This piece is the root of a sprung arm. Origin: the pivot axis on the housing's face, z forward, x toward the wheel.

- It turns in two bearings, bore 12, between z = -3.7 and 7.7, and must stay in them. A 9.6 mm pulley passes through their middle. The motor's pilot ends at z = -6.
- Round the bearings lie a 28 mm hub ending at z = 1 and a spring, 23.8 outside, up to z = 7.1. Its 1.8 mm leg comes through at (-2.4, -11).
- The hub's notch, 74 to 100 degrees, from radius 11 outward, floor z = -0.6, must limit the swing to 6 degrees.
- A bracket with a 29 mm bore reaches z = 5.5.
- The arm's cover lies at z = 10. It slides along x on a guide fitting its groove (5.4 wide, 3.7 deep, from x = 9.4 to 27.7) and is held by M3 screws at x = 16.5 and 24.

Load: 17 N sideways and 10 N along x, at x = 38, z = 31, and 26 N of belt pull at z = 13.3. 500 a year.

Pivot, spring housing and slide must line up, so they are one piece, milled from 6061.

The sleeve is 11.99 mm outside to slide into the bearings and 10 mm inside to clear the pulley. That leaves a 1 mm wall. The wheel's loads and the belt pull together bend it with about 620 N mm at the front bearing: 620 / 87 mm³ = 7 MPa. A groove behind the rear bearing takes a circlip, and a collar meets the front one.

Round it a 28 mm neck with a 25.5 mm bore houses the spring and passes the bracket with 0.5 mm to spare. A dog 20 degrees wide hangs from the neck's rim; in the 26 degree notch it leaves 6 degrees.

The plate is only 2 mm thick, z = 8 to 10, with a 2.1 mm hole for the spring's leg. A tongue 5.36 wide and 3.5 high guides the cover with 0.04 mm of play. It also deepens the M3 threads to 5.5 mm.

The part in FreeCAD (millimetres):

```python
"""Arm base."""

import math
import FreeCAD as App
import Part
from FreeCAD import Vector

UP = Vector(0, 0, 1)
LEAD = 0.3  # lead-in on the sleeve's bore and the tongue's top edge
HUB_D = 28
BELT_PITCH, BELT_TEETH, MOTOR_TEETH, WHEEL_TEETH = 2, 57, 14, 24
MOTOR_PITCH_R, WHEEL_PITCH_R = (teeth * BELT_PITCH / math.tau for teeth in (MOTOR_TEETH, WHEEL_TEETH))
BELT_SPAN = BELT_PITCH * (BELT_TEETH - (MOTOR_TEETH + WHEEL_TEETH) / 2) / 2
ARM_L = round(BELT_SPAN - (WHEEL_PITCH_R - MOTOR_PITCH_R) ** 2 / (2 * BELT_SPAN), 2)
PIVOT_BEARING = (12, 18, 4)
PIVOT_REAR_Z, PIVOT_FRONT_Z = -3.7, 7.7  # outer faces of the two bearings
SLEEVE_D = PIVOT_BEARING[0] - 0.01
SLEEVE_END, SLEEVE_BORE, SLEEVE_COLLAR_D = -5.6, 10, 13.4
CLIP_GROOVE_D = 11.5
CLIP_GROOVE_W = 1.1
DOG_FROM = 80
DOG_TO = 100
DOG_Z = -0.4
SPRING_R = 11
SPRING_BEND_R = 2.4
ARM_LEG = (-SPRING_BEND_R, -SPRING_R)
SPRING_HOLE_D = 2.1
SPRING_MOUTH_D = 2.6
SPRING_ROOM_D = 25.5
NECK_Z = 1.3
PLATE_Z = 8
COVER_Z = 10
PLATE_END_D = 17
TONGUE_XS = (12.5, 24)
TONGUE_W = 5.4
TONGUE_H = 3.5
TONGUE_PLAY = 0.04
ARM_SCREW_XS = (16.5, 24)


def polar(r, degrees):
    return r * math.cos(math.radians(degrees)), r * math.sin(math.radians(degrees))


def outline(points):
    """A face through the points."""
    return Part.Face(Part.makePolygon(points + points[:1]))


def half_section(points):
    """The section of a turned piece, from (radius, z)."""
    return outline([Vector(r, 0, z) for r, z in points])


def two_rounds(near, far, z):
    """Two circles on the x axis, each (x, diameter), with their outer tangents, at height z."""
    (x0, d0), (x1, d1) = near, far
    turn = math.degrees(math.acos((d0 - d1) / 2 / (x1 - x0)))
    (ax, ay), (bx, by) = polar(d0 / 2, turn), polar(d1 / 2, turn)
    near_top, near_bottom = Vector(x0 + ax, ay, z), Vector(x0 + ax, -ay, z)
    far_top, far_bottom = Vector(x1 + bx, by, z), Vector(x1 + bx, -by, z)
    return Part.Face(Part.Wire([
        Part.Arc(near_top, Vector(x0 - d0 / 2, 0, z), near_bottom).toShape(),
        Part.LineSegment(near_bottom, far_bottom).toShape(),
        Part.Arc(far_bottom, Vector(x1 + d1 / 2, 0, z), far_top).toShape(),
        Part.LineSegment(far_top, near_top).toShape(),
    ]))


def plate_outline():
    return two_rounds((0, HUB_D), (ARM_L, PLATE_END_D), PLATE_Z)


def tongue_outline():
    return two_rounds(*[(x, TONGUE_W - TONGUE_PLAY) for x in TONGUE_XS], COVER_Z)


def sector(inner, outer, start, end, z):
    corners = [polar(inner, start), polar(outer, start), polar(outer, end), polar(inner, end)]
    return outline([Vector(x, y, z) for x, y in corners])


def dog_outline():
    return sector(SPRING_ROOM_D / 2 - 1, HUB_D / 2 + 1, DOG_FROM, DOG_TO, DOG_Z)


def countersunk(origin, radius, mouth, depth, angle):
    """The cutter for a hole that goes up from its countersunk mouth."""
    sink = Part.makeCone(mouth, 0, mouth / math.tan(math.radians(angle / 2)), origin)
    return Part.makeCylinder(radius, depth, origin), sink


sleeve, bore, collar, groove = SLEEVE_D / 2, SLEEVE_BORE / 2, SLEEVE_COLLAR_D / 2, CLIP_GROOVE_D / 2
base = Part.makeCylinder(HUB_D / 2, PLATE_Z - NECK_Z, Vector(0, 0, NECK_Z))

# The dog that ends the spring's travel
dog = Part.makeCylinder(HUB_D / 2, NECK_Z - DOG_Z, Vector(0, 0, DOG_Z))
dog = dog.common(dog_outline().extrude(UP * (NECK_Z - DOG_Z)))
base = base.fuse(dog).removeSplitter()
base = base.cut(Part.makeCylinder(SPRING_ROOM_D / 2, PLATE_Z - DOG_Z, Vector(0, 0, DOG_Z)))
base = base.fuse(plate_outline().extrude(UP * (COVER_Z - PLATE_Z))).removeSplitter()

# The sleeve that turns in the hub's bearings; the motor's pulley passes through it
turned = half_section([
    (0, SLEEVE_END), (sleeve - 0.2, SLEEVE_END), (sleeve, SLEEVE_END + 0.2),
    (sleeve, PIVOT_REAR_Z - CLIP_GROOVE_W), (groove, PIVOT_REAR_Z - CLIP_GROOVE_W),
    (groove, PIVOT_REAR_Z), (sleeve, PIVOT_REAR_Z), (sleeve, PIVOT_FRONT_Z),
    (collar, PIVOT_FRONT_Z), (collar, PLATE_Z), (0, PLATE_Z),
]).revolve(Vector(0, 0, 0), UP, 360)
base = base.fuse(turned).removeSplitter()
for cutter in countersunk(Vector(0, 0, SLEEVE_END), bore, bore + LEAD, COVER_Z - SLEEVE_END, 90):
    base = base.cut(cutter)
for cutter in countersunk(Vector(*ARM_LEG, PLATE_Z), SPRING_HOLE_D / 2, SPRING_MOUTH_D / 2, COVER_Z - PLATE_Z, 118):
    base = base.cut(cutter)

# The tongue for the cover
tongue = tongue_outline().extrude(UP * TONGUE_H)
top_edges = [e for e in tongue.Edges if e.BoundBox.ZMin > COVER_Z + TONGUE_H - 0.01]
tongue = tongue.makeChamfer(LEAD, top_edges)
base = base.fuse(tongue).removeSplitter()
for x in ARM_SCREW_XS:
    base = base.cut(Part.makeCylinder(3 / 2, COVER_Z + TONGUE_H - PLATE_Z, Vector(x, 0, PLATE_Z)))

result = base
Part.show(result)
```
